This piece takes water from a swivel into the tilting barrel of a fire cannon, and is turned by a gear.
- Datum: where the tilt axis y meets the barrel's line x.
- Inlet socket: 36 bore, floor at y 49, O-ring 31 x 3 within 9 of the floor; bearing 40 x 52 x 7 at y 27 to 34.
- Far side: bearing 17 x 35 x 10 at y −22 to −32; spacer at y −32 to −36; gear of 17 bore at y −36 to −58, with a 5 x 5 x 18 key on the +z side, which sets the gear's stops to the barrel, and an M6 end screw.
- Barrel: G1 female, its end at x 73, thread to x 91, with a 33.5 recess 3.6 deep for an O-ring 29 x 2.5.
- A cable clip's M3 screw at x 5, y −11, 18 above the axis.
- 5 L/s; 1.2 MPa test, pushing 1.2 kN toward −y; recoil 350 N along x; gear torque 12.4 N m.

The water has to turn a right angle inside a piece that is also an axle, so I cast it in brass round a sand core and turn the working surfaces. Brass stands water and takes a good pipe thread.

The bore is 25 with a 20 mm bend radius; 5 L/s then runs at 10 m/s. The journal is 35.8 across, so it has 0.1 of room a side and only ring and bearing touch. Its groove is 31 across, which squeezes the O-ring by 0.5, or 17%.

Opposite the journal stands a solid 17 mm stub. A 22 mm shoulder behind it passes the 1.2 kN to the bearing, over 153 mm², at 8 MPa. The stub ends at y −57.5, half a millimetre inside the gear, so the end screw clamps the gear and not the stub.

The thinnest wall is 2.2, under the barrel's O-ring. The clip's boss is cast on.

CAD program (OpenSCAD, mm):

```openscad
// Tilt body.

$fn = 96;
eps = 0.01;

BARREL_D = 38;
ROOT_S = 44;
NECK_D = 36;
NECK_S = 73;
CLIP_AT = [5, -11];
CLIP_BOSS = 18;
CLIP_THREAD = 7;
G1_D = 33.25;
G1_L = 18;
G1_GROOVE = 3.6;
G1_GROOVE_D = 29.4;
WATER_D = 25;
JOURNAL_D = 35.8;
JOURNAL_L = 23;
SOCKET_L = 22;
END_PLAY = 0.5;
SEAL_AT = 5;
SEAL_W = 4;
SEAL_D = 31;
SWIVEL_BEARING = [40, 52, 7];
OUTPUT_BEARING = [17, 35, 10];
ABUTMENT = 1.5;
K5 = 0.008;
BEARING_AT = SOCKET_L - END_PLAY - SWIVEL_BEARING[2];
TILT_MOUTH_Y = 27;
PAD_Y = -22;
WHEEL_W = 8;
WORM_DEPTH = 32;
OUTPUT_HUB_L = 14;
OUTPUT_DEPTH = WORM_DEPTH - WHEEL_W / 2 - OUTPUT_HUB_L;
KEY_W = 5;
KEY_L = 18;
KEY_SEAT = 3;
STUB_D = 24;
STUB_THREAD = 15;
ELBOW_BEND = 20;

// A swivel's journal as [radius, height], from its tip at that height along way: lead-in, seal groove, bearing seat and shoulder.
function journal(tip, way) =
    let (
        r = JOURNAL_D / 2,
        seat = (SWIVEL_BEARING[0] + K5) / 2,
        shoulder = SWIVEL_BEARING[0] / 2 + ABUTMENT,
        steps = [
            [r - 0.6, 0],
            [r, 1.5],
            [r, SEAL_AT - SEAL_W / 2],
            [SEAL_D / 2, SEAL_AT - SEAL_W / 2],
            [SEAL_D / 2, SEAL_AT + SEAL_W / 2],
            [r, SEAL_AT + SEAL_W / 2],
            [r, BEARING_AT - 1.5],
            [seat - 0.4, BEARING_AT - 1.5],
            [seat, BEARING_AT - 0.5],
            [seat, SOCKET_L - END_PLAY],
            [shoulder, SOCKET_L - END_PLAY],
            [shoulder, JOURNAL_L]
        ]
    )
    [for (p = steps) [p[0], tip + way * p[1]]];

// A G1 male end as [radius, height], from its shoulder: the O-ring's groove, then the thread.
function g1_spigot(shoulder, way) =
    let (steps = [
        [G1_GROOVE_D / 2, 0],
        [G1_GROOVE_D / 2, G1_GROOVE],
        [G1_D / 2, G1_GROOVE],
        [G1_D / 2, G1_L - 1.6],
        [G1_D / 2 - 1.6, G1_L]
    ])
    [for (p = steps) [p[0], shoulder + way * p[1]]];

JOURNAL_TIP = TILT_MOUTH_Y + SOCKET_L - END_PLAY;
STUB_END = WORM_DEPTH + WHEEL_W / 2 - 0.5 - PAD_Y;
STUB_R = OUTPUT_BEARING[0] / 2 - 0.004;
STUB_SHOULDER_R = OUTPUT_BEARING[0] / 2 + 2.5;
KEY_AT = OUTPUT_DEPTH + 1 + KEY_L / 2 - PAD_Y;
STUB = [
    [STUB_SHOULDER_R, -PAD_Y - 2],
    [STUB_SHOULDER_R, -PAD_Y],
    [STUB_R, -PAD_Y],
    [STUB_R, STUB_END - 0.8],
    [STUB_R - 0.5, STUB_END]
];
NECK = concat(
    [
        [BARREL_D / 2, ROOT_S - 14],
        [BARREL_D / 2, ROOT_S - 1],
        [NECK_D / 2, ROOT_S],
        [NECK_D / 2, NECK_S]
    ],
    g1_spigot(NECK_S, 1)
);
COLLAR = [SWIVEL_BEARING[0] / 2 + 3, JOURNAL_TIP - JOURNAL_L - 3];

// The water's way through the tilt body, as a rod of that diameter.
module elbow(d, to_tip, to_end) {
    translate([0, ELBOW_BEND - eps, 0])
        rotate([-90, 0, 0])
            cylinder(d = d, h = to_tip - ELBOW_BEND + eps);
    translate([ELBOW_BEND, ELBOW_BEND, 0])
        rotate([0, 0, 180])
            rotate_extrude(angle = 90)
                translate([ELBOW_BEND, 0])
                    circle(d = d);
    translate([ELBOW_BEND - eps, 0, 0])
        rotate([0, 90, 0])
            cylinder(d = d, h = to_end - ELBOW_BEND + eps);
}

// The journal and its cast collar, turned about Y.
module journal_end() {
    rotate([-90, 0, 0])
        rotate_extrude()
            polygon(concat(
                [[0, JOURNAL_TIP]],
                journal(JOURNAL_TIP, -1),
                [[COLLAR[0], COLLAR[1] + 3], COLLAR, [0, COLLAR[1] - 2]]
            ));
}

// The output stub and its cast root, turned about Y.
module stub_end() {
    rotate([90, 0, 0])
        rotate_extrude()
            polygon(concat(
                [[0, -6], [STUB_D / 2, -6], [STUB_D / 2, STUB[0][1]]],
                STUB,
                [[0, STUB_END]]
            ));
}

// The neck, its cast root and the G1 spigot, turned about X.
module neck_end() {
    rotate([0, 90, 0])
        rotate_extrude()
            polygon(concat(
                [[0, ROOT_S - 19], [NECK_D / 2 - 3, ROOT_S - 19]],
                NECK,
                [[0, NECK_S + G1_L]]
            ));
}

module stub_thread() {
    translate([0, -STUB_END - eps, 0])
        rotate([-90, 0, 0]) {
            cylinder(r = 3, h = STUB_THREAD + eps);
            cylinder(r = 2.5, h = STUB_THREAD + 2 + eps);
        }
}

module key_seat() {
    translate([0, -KEY_AT, OUTPUT_BEARING[0] / 2 - KEY_SEAT])
        linear_extrude(KEY_SEAT + 1)
            hull()
                for (y = [-1, 1])
                    translate([0, y * (KEY_L - KEY_W) / 2])
                        circle(d = KEY_W);
}

module clip_thread() {
    translate([CLIP_AT[0], CLIP_AT[1], CLIP_BOSS]) {
        translate([0, 0, -CLIP_THREAD])
            cylinder(r = 1.5, h = CLIP_THREAD + eps);
        translate([0, 0, -CLIP_THREAD - 1.5])
            cylinder(r = 1.25, h = CLIP_THREAD + 1.5 + eps);
    }
}

// Its axis is Y and the barrel lies along X.
module tilt_body() {
    difference() {
        union() {
            elbow(NECK_D - 2, COLLAR[1] + 1, ROOT_S - 10);
            journal_end();
            stub_end();
            neck_end();
            translate(CLIP_AT)
                cylinder(r1 = 5.5, r2 = 4.5, h = CLIP_BOSS);
        }
        elbow(WATER_D, JOURNAL_TIP + 1, NECK_S + G1_L + 1);
        stub_thread();
        key_seat();
        clip_thread();
    }
}

tilt_body();
```
